Two motor controllers have to live inside each hollow arm of a drone, and come out together with the arm's end fitting when one fails.

The neighbours:
- The arm's inside is octagonal, 44 wide and 46 high, with flats about 15 wide at top and bottom and air slots in both side walls.
- The end fitting closes the arm with a 3 mm wall. It has 3.4 mm holes 18.5 mm above and below the axis, and an opening 26 x 11 in the middle for six motor leads.
- Each controller is 70 x 26 x 9 mm and 45 g, and has a fuse of 18 x 10 x 6. Both are stuck on with tape.

Both controllers need moving air and must be insulated from each other. The arm shakes at 40 to 65 Hz. Stay within 200 mm of the end wall. Yearly need: 400.

Both controllers should face a slotted wall, so the part is an upright plate in the arm's middle with one on each side. At 2 mm thick it leaves 12 mm of air between each controller and its wall.

The plate is 146 mm long and 45.4 high, 0.3 mm clear of the arm above and below. Two shoes, 14.8 mm wide, run along the arm's flats over the plate's full length. Bare, they would leave the free end about 0.75 mm of play to each side. So 0.5 mm felt tape is stuck over both shoes and round their edges at the inner end, where the arm squeezes it and the play is taken up. At the outer end two round bosses with 2.3 mm holes take tapping screws through the end wall.

The last 56 mm are cut open between two rails, so that the leads of both controllers can reach the middle opening.

The shoes are that long to stiffen these rails sideways. A bare rail is 7.9 x 2 mm and free for 44 mm, so with shoes at the inner end only, even held tight, the loaded tray would swing at about 45 Hz, within the arm's 40 to 65 Hz. Full-length shoes lift this to about 90 Hz, even if both ends are reckoned as mere hinges.

PA12 insulates. Powder printing makes plate, shoes and bosses in one piece, where a sheet would need separate ones, and 400 a year need no mould.

The part in build123d (millimetres):

```python
"""Controller tray. Screwed to the tip block at x = 0, it slides out of the boom with both speed controllers."""

from build123d import *

BOOM_H = 50
BOOM_WALL = 2
BOOM_TO = 666
TRAY_FROM = 520
TRAY_L = 90
TRAY_T = 2
TRAY_PLAY = 0.3
TRAY_SCREW = 18.5
RIGHT = Rot(0, 90, 0)
LEFT = Rot(0, -90, 0)
LOW = (Align.CENTER, Align.CENTER, Align.MIN)
HIGH = (Align.CENTER, Align.CENTER, Align.MAX)
BOTH = (-1, 1)


def drill(d, depth, *places):
    """Holes from each place down its -z."""
    with Locations(*places):
        Cylinder(d / 2, depth, align=HIGH, mode=Mode.SUBTRACT)


length, top = BOOM_TO - TRAY_FROM, BOOM_H / 2 - BOOM_WALL - TRAY_PLAY
with BuildPart() as tray:
    with BuildSketch(Plane.XZ):
        Rectangle(length, 2 * top, align=(Align.MAX, Align.CENTER))
        RectangleRounded(2 * (length - TRAY_L), 2 * (TRAY_SCREW - 3.7), 8, mode=Mode.SUBTRACT)
    extrude(amount=TRAY_T / 2, both=True)
    with Locations(*[(-length / 2, 0, i * (top - 1)) for i in BOTH]):  # shoes that run along the boom's top and bottom flats and stiffen the rails; felt tape goes on at the inner end
        Box(length, 14.8, 2)
    with Locations(*[Pos(0, 0, i * TRAY_SCREW) * LEFT for i in BOTH]):
        Cylinder(3.4, 12, align=LOW)
    drill(2.3, 9, *[Pos(0, 0, i * TRAY_SCREW) * RIGHT for i in BOTH])

result = tray.part
```
